- Carries the release mechanism of a drone's cargo box under a flat hub plate.
- Datum: plate face, hub centre; y aft, z up.
- Plate threads: M3 at x = ±13, y = ±58.
- Two hooks, 8 mm wide, swing on 3 mm pins along x at y = ±70, z = -6. Each carries 37.5 N down.
- Spring anchors: M3 shoulder screws along x, seated at x = 10, y = ±90, z = -16.
- Servo: 40.4 x 20 mm body, shaft along x at y = 0, z = -8.5. The plate has an opening for the body's top, which reaches z = 1.5. Its ears, 17 mm wide with 4.4 mm holes, bear at x = 9.4, with M3 at y = -34.85 and 14.65, z = -3.5 and -13.5.
- A crank at x = -4 to 0 needs a stop above its arm: lower corner at y = -8, z = -5.8.
- To release, the crank turns 65° and its rear arm lifts a link into the plate's opening: 8 mm wide, x = -5.75 to -4.25, up to z = 3.2. The screw that joins them has a head 6.5 mm across, from x = -6 to -8. The opening's edge is at x = -9.
- Switches, M2 screws, 0.5 mm adjustment: face x = -20, y = 42.75 and 49.25, z = -12; face x = -5, y = 82.2, z = -10.25 and -16.75.
- Room: 102 x 194 mm, 22 mm deep.
- Damp air; 200 a year.

The lock depends on the distances between hook pivots, servo shaft and crank stop. One milled piece fixes the pivots and the stop; separate brackets would add their errors. The servo's 4.4 mm holes leave 0.7 mm of play each way round its M3 screws, so before these are tightened it is set with its ears flush with the frame's top face and equal gaps of 0.55 mm at both ends of its body. 6061-T6 mills cleanly, and 200 a year justify no casting tool.

A 2 mm web lies against the plate, cut out for the servo, the crank and the moving link. An edge at x = -8 would touch the head of the link's screw, which has to rise past it, and the latch could jam as it opens. The cut's edge is therefore at x = -9, level with the plate's opening, which gives 1 mm of clearance. Everything else stands down from it as lugs and posts, so one side takes most of the milling. The deepest posts reach 19.5 mm, within the 22 mm of room.

Each hook runs between two lugs, 4.8 mm thick and 8.4 mm apart, which leaves 0.2 mm a side. Their holes are reamed to 2.98 mm to grip the 3 mm pins. The load of 37.5 N is small for them; stiffness and thread length set the sizes.

Servo and spring posts are 6 mm thick, for full M3 threads. The switch posts have 3 mm holes for M2 screws, which gives the 0.5 mm of adjustment either way.

The part in CadQuery (millimetres):

```python
"""Latch frame. z = 0 lies against the lower hub plate."""

import math
import cadquery as cq

HUB_Z = 295
M3_CLEAR = 3.4
ROOT_H = 26
DOWEL_PRESS = 0.02
PLATE_T = 3
SHELL_H = 20
PLATE_TOP = ROOT_H / 2 + PLATE_T
LATCH_SCREWS = [(x, y) for x in (-13, 13) for y in (-58, 58)]
CRADLE_H = 18
FRAME_T, FRAME_DEPTH, FRAME_HALF, FRAME_END = 2, 19.5, 20, 95
SERVO_Z = -24.5
SERVO_X = 11.9
CRANK_R = 9
CRANK_T = 4
CRANK_END = 3.5
HOOK_Y, HOOK_Z, HOOK_ARM, HOOK_W, HOOK_PLAY, CLEVIS_T = 70, -22, 10, 8, 0.2, 4.8
HOOK_NOSE = 7
SPRING_SHOULDER = 6
ANCHOR_Y = 90
ANCHOR_POST = (6, 8)
DEAD_CENTRE = math.atan2(SERVO_Z - HOOK_Z + HOOK_ARM, HOOK_Y)  # locked, each arm of the crank lies in line with its link
SERVO_CASE = (40.4, 20)
SERVO_AXIS = 10.1
SERVO_EAR_T = 2.5
SERVO_HOLES = [(x, y) for x in (-34.85, 14.65) for y in (-5, 5)]
SWITCH_PITCH = 6.5
LOCK_SWITCH, CARTON_SWITCH = (5, 5.2, 0.7), (8.5, 10, 2)  # the carton's trips 0.5 in, so its lid may lie 1.5 high or low
LOCK_SWITCH_X, LOCK_SWITCH_Z, CARTON_SWITCH_AT, SERVO_POST = -5, -29.5, (-20, 46), 6
SWITCH_POST = 5
SWITCH_HOLE = 3
CARTON_TOP = HUB_Z - SHELL_H - CRADLE_H


def outline(points, radius):
    return cq.Workplane("XY").polyline(points).close().extrude(-FRAME_T).edges("|Z").fillet(radius)


def frame_islands():
    """What stands down from the latch frame's web: x, y, width, length, and the depth from the hub plate."""
    lug, stop = HOOK_W / 2 + HOOK_PLAY + CLEVIS_T / 2, CRANK_R - 1
    crank_back = CRANK_END / math.cos(DEAD_CENTRE) - stop * math.tan(DEAD_CENTRE)
    return ([(x, s * HOOK_Y, CLEVIS_T, 10, -HOOK_Z - PLATE_TOP + 4) for x in (-lug, lug) for s in (-1, 1)]
            + [(HOOK_W / 2 + SPRING_SHOULDER + ANCHOR_POST[0] / 2, s * ANCHOR_Y, *ANCHOR_POST, FRAME_DEPTH) for s in (-1, 1)]
            + [(SERVO_X - SERVO_EAR_T - SERVO_POST / 2, y, SERVO_POST, 8, FRAME_DEPTH - 2) for y, _ in SERVO_HOLES[::2]]
            + [(CARTON_SWITCH_AT[0] + SWITCH_POST / 2, CARTON_SWITCH_AT[1], SWITCH_POST, 13, FRAME_DEPTH - 2)]
            + [(LOCK_SWITCH_X - SWITCH_POST / 2, lock_switch_y() + 0.6, SWITCH_POST, 7, FRAME_DEPTH)]
            + [(-CRANK_T / 2, -stop - 2.5, CRANK_T, 5, -SERVO_Z - crank_back - PLATE_TOP)])  # the crank's stop


def lock_switch_y():
    return HOOK_Y + HOOK_NOSE + LOCK_SWITCH[1]


def frame_web():
    front, rear, ears = SERVO_AXIS - SERVO_CASE[0] - 0.55, SERVO_AXIS + 0.55, SERVO_X - SERVO_EAR_T
    web = outline([(FRAME_HALF, -FRAME_END), (FRAME_HALF, FRAME_END), (-10, FRAME_END), (-FRAME_HALF, HOOK_Y - 8), (-FRAME_HALF, 8 - HOOK_Y), (0, -FRAME_END)], 3)
    # room for the servo with its ears and screws, the crank, and the link that rises with its screw
    return web.cut(outline([(30, front - 9), (30, rear + 9), (ears, rear + 9), (ears, rear), (0.5, rear), (0.5, 36), (-9, 36), (-9, -4), (0.5, -4),
                            (0.5, front), (ears, front), (ears, front - 9)], 2.1))


def frame_cross_holes():
    """Holes along x: the face they start from, y, z, the way in, size, depth, last tool."""
    lug, switch_z = HOOK_W / 2 + HOOK_PLAY + CLEVIS_T, PLATE_TOP + CARTON_TOP - HUB_Z + CARTON_SWITCH[1]
    return ([(lug, s * HOOK_Y, HOOK_Z + PLATE_TOP, -1, 3 - DOWEL_PRESS, 2 * lug, "ream") for s in (-1, 1)]
            + [(HOOK_W / 2 + SPRING_SHOULDER + ANCHOR_POST[0], s * ANCHOR_Y, HOOK_Z - HOOK_ARM + PLATE_TOP, -1, 3, ANCHOR_POST[0], "tap") for s in (-1, 1)]
            + [(SERVO_X - SERVO_EAR_T, y, SERVO_Z + z + PLATE_TOP, -1, 3, SERVO_POST, "tap") for y, z in SERVO_HOLES]
            + [(CARTON_SWITCH_AT[0], CARTON_SWITCH_AT[1] + s * SWITCH_PITCH / 2, switch_z, 1, SWITCH_HOLE, SWITCH_POST, "drill") for s in (-1, 1)]
            + [(LOCK_SWITCH_X, lock_switch_y(), LOCK_SWITCH_Z + PLATE_TOP + s * SWITCH_PITCH / 2, -1, SWITCH_HOLE, SWITCH_POST, "drill") for s in (-1, 1)])


frame = frame_web()
for x, y, width, length, depth in frame_islands():
    frame = frame.union(cq.Workplane("XY").center(x, y).rect(width, length).extrude(-depth))
frame = frame.pushPoints(LATCH_SCREWS).hole(M3_CLEAR)
for x, y, z, way, size, depth, _ in frame_cross_holes():
    frame = frame.cut(cq.Workplane("YZ", origin=(x, y, z)).circle(size / 2).extrude(way * depth))

result = frame
```
